Raising a drone's landing leg takes a crank on an 8 mm steel axle, which has a flat 3.5 mm from its centre. The crank turns through 156° and drives a link on an M3 screw, 16 mm from the axle. The servo gives 3 N·m at peak. With the leg down, crank and link lie almost in line, and a hard landing pushes about 400 N along them. Along the axle there are 12 mm between the bearing cheek and the link's face. With the leg up, a rounded lug of 6 mm radius comes to 15.3 mm from the axle's centre, in the crank's own plane. The crank must come off the axle for service. Each aircraft has two, which makes 50 a year.

At peak torque, square to the crank, the link pulls 3 / 0.016 = 188 N, so the landing's 400 N is the larger load. It runs almost straight through the axle and hardly bends the crank in its own plane. Milled and anodised 6061-T6 is enough.

The hub is 16 mm across. Its 8 mm radius passes the leg's lug with 15.3 - 6 - 8 = 1.3 mm to spare, and it leaves a 4 mm wall round the bore for thread. An M4 set screw goes through that wall onto the axle's flat, from the side away from the arm, and makes the crank removable. The thickness of 8 mm leaves 2 mm of metal on each side of that thread, and 4 mm to the cheek.

The arm tapers along tangents to a 9 mm eye, with a tapped M3 hole for the link's screw. Bore and pin hole are cut in one set-up, which holds the 16 mm throw.

The part in CadQuery (millimetres):

```python
"""Leg crank."""

from math import acos, cos, degrees, radians, sin
import cadquery as cq

CRANK_R = 16
AXLE_D = 8
CRANK_HUB_D = 16
CRANK_T = 8
LINK_END_D = 9


def polar(r, angle):
    return r * cos(radians(angle)), r * sin(radians(angle))


# Direction from each centre to where the straight sides touch the hub and the eye
normal = degrees(acos((CRANK_HUB_D - LINK_END_D) / 2 / CRANK_R))
hub_x, hub_y = polar(CRANK_HUB_D / 2, normal)
eye_x, eye_y = polar(LINK_END_D / 2, normal)

crank = (
    cq.Workplane("XY")
    .moveTo(hub_x, -hub_y)
    .lineTo(CRANK_R + eye_x, -eye_y)
    .threePointArc((CRANK_R + LINK_END_D / 2, 0), (CRANK_R + eye_x, eye_y))
    .lineTo(hub_x, hub_y)
    .threePointArc((-CRANK_HUB_D / 2, 0), (hub_x, -hub_y))
    .close()
    .moveTo(0, 0)
    .circle(AXLE_D / 2)
    .moveTo(CRANK_R, 0)
    .circle(1.5)
    .extrude(CRANK_T)
)

# Radial hole through the hub wall, on the side away from the eye
radial_hole = (
    cq.Workplane("YZ", origin=(0, 0, CRANK_T / 2))
    .circle(2)
    .extrude(-CRANK_HUB_D)
)

result = crank.cut(radial_hole)
```
